- Job: the rail of a linear axis, 382 mm long between two end blocks. Heights count from the rail's centre.
- Two hardened 10 mm rods lie in its flanks, 15 mm up, and stand 7 mm out at each end. Width over the rods: 64.7 ±0.1 mm.
- A 25 mm belt returns inside, 3.0 to 6.7 mm below centre.
- The carriage's tunnel is 67 mm wide; its ceiling is 31 mm up.
- Its 35 mm rollers run on the rods, with their axes 48 mm from centre and their rims at 30.5 mm.
- Its wiper plates pass over the top at 30.6 mm up. Each has two tongues, at ±15 mm, that reach down to 26 mm up.
- Each end takes two M6 screws at ±24 mm, 24 mm down, entering 17.4 mm, and two pins with 12 mm of M6 thread, 24 mm up, near the upper corners.
- Switch holders bear on a flank at 30 mm from centre. Their 9.8 mm round nuts need a groove 15 mm down.
- Load at mid-span: 1,700 N down or 3,000 N sideways.
- 1,000 a year, dry hall.

A constant section that has to carry rods, belt and screw holes is a job for extrusion, in 6063-T6. The outside is 60 x 60 mm, which leaves 1 mm under the tunnel's ceiling. Under 1,700 N it sags about 0.04 mm over 382 mm (I about 750,000 mm⁴).

The hollow is a cross. Its core is 33 mm wide, so the belt has at least 4 mm on each side.

The rod seats are extruded open and milled to hold the width over the rods. Once the rods lie in them, the lips are rolled to a 9.0 mm mouth, which a 10 mm rod cannot leave. The lower grooves have the same shape and take the nuts.

Four ports are extruded at 4 mm, then drilled and tapped M6 from the ends, 20 mm deep. The upper two stand at ±22 mm: that leaves 2.5 mm of wall to the rod seat, where ±24 mm would leave 1.6 mm. Top and underside each have two vees, 4.6 mm deep to their rounded bottoms; the upper pair takes the wipers' tongues.

CAD program (build123d, mm):

```python
"""Profile."""

from math import radians, tan
from build123d import *

LENGTH = 500
PITCH = {3: 0.5, 4: 0.7, 5: 0.8, 6: 1, 8: 1.25}
DRILL_POINT = 140
BLOCK_OUT, BLOCK_IN = 26, 33  # pulley axis to the outer and to the inner face
PROFILE = 60
PROFILE_R = 1
PROFILE_L = LENGTH - 2 * (BLOCK_OUT + BLOCK_IN)
GROOVE_OFFSET, VEE = 15, 5  # two grooves a face: vees on top and underneath, rod seats in the flanks
PORT, TIE_X = 24, 22  # four M6 screw ports; the upper two stand further in, clear of the rods
PORT_CORE_D, PORT_THREAD, PORT_DRILLED = 4, 20, 24  # extruded small, and drilled to place from the rod seats
PORTS = [(side * x, z) for x, z in ((TIE_X, PORT), (PORT, -PORT)) for side in (1, -1)]
HOLLOW, LOBE, LOBE_HALF = 16.5, 23, 6  # half sizes of the cross-shaped hollow
ROD_D = 10
ROLLER_X = 48
ROLLER_TO_ROD = 20.65
ROD_X = ROLLER_X - ROLLER_TO_ROD
SIDES = (1, -1)
HANGING = (Align.CENTER, Align.CENTER, Align.MAX)


def outline(corners):
    """A face through corners (x, y) or (x, y, radius)."""
    area = sum(a[0] * b[1] - a[1] * b[0] for a, b in zip(corners, [*corners[1:], corners[0]]))
    with BuildSketch() as sketch:
        Polygon(*[c[:2] for c in corners[::1 if area > 0 else -1]], align=None)
        for radius in sorted({c[2] for c in corners if len(c) > 2}):
            spots = [Vector(c[:2]) for c in corners if c[2:] == (radius,)]
            fillet([v for v in sketch.vertices() if any((Vector(v) - s).length < 1e-6 for s in spots)], radius)
    return sketch.sketch.face()


def symmetric(half):
    """The corners of a right half, followed by their mirror images."""
    return [*half, *[(-c[0], *c[1:]) for c in reversed(half)]]


def facing(origin, normal):
    """A place on a face, for holes that go in against its normal."""
    return Plane(origin, z_dir=normal).location


def point_length(d):
    return d / 2 / tan(radians(DRILL_POINT / 2))


def tap_drill(size):
    return round(size - PITCH[size] + 0.01, 1)


def flat_hole(d, depth):
    Cylinder(d / 2, depth, align=HANGING, mode=Mode.SUBTRACT)


def drilled_hole(d, depth):
    flat_hole(d, depth)
    with Locations((0, 0, -depth)):
        Cone(0, d / 2, point_length(d), align=HANGING, mode=Mode.SUBTRACT)


def tapped_hole(size, thread, drilled=None):
    flat_hole(size, thread)
    if drilled:
        drilled_hole(tap_drill(size), drilled)


def profile_section():
    """As it is once the lips of the upper seats have been rolled shut on the rods."""
    half = PROFILE / 2
    top = [(GROOVE_OFFSET - VEE, half, 0.5), (GROOVE_OFFSET, half - VEE, 1), (GROOVE_OFFSET + VEE, half, 0.5), (half, half, PROFILE_R)]
    inside = [(LOBE_HALF, LOBE, 3), (LOBE_HALF, HOLLOW, 2), (HOLLOW, HOLLOW, 3), (HOLLOW, LOBE_HALF, 2), (LOBE, LOBE_HALF, 3)]
    skin, hollow = (outline(symmetric([*q, *[(x, -y, r) for x, y, r in reversed(q)]])) for q in (top, inside))
    with BuildSketch() as section:
        add(skin)
        with GridLocations(2 * ROD_X, 2 * GROOVE_OFFSET, 2, 2):
            Circle(ROD_D / 2, mode=Mode.SUBTRACT)
        lips = [v for v in section.vertices() if abs(abs(v.X) - half) < 1e-6 and abs(abs(v.Y) - GROOVE_OFFSET) < ROD_D / 2]
        fillet(lips, 0.4)
        add(hollow, mode=Mode.SUBTRACT)
        with Locations(*PORTS):
            Circle(PORT_CORE_D / 2, mode=Mode.SUBTRACT)
    return section.sketch


with BuildPart() as part:
    extrude(Plane.XZ * profile_section(), PROFILE_L / 2, both=True)
    with Locations(*[facing((x, end * PROFILE_L / 2, z), (0, end, 0)) for end in SIDES for x, z in PORTS]):
        tapped_hole(6, PORT_THREAD, PORT_DRILLED)

result = part.part
```
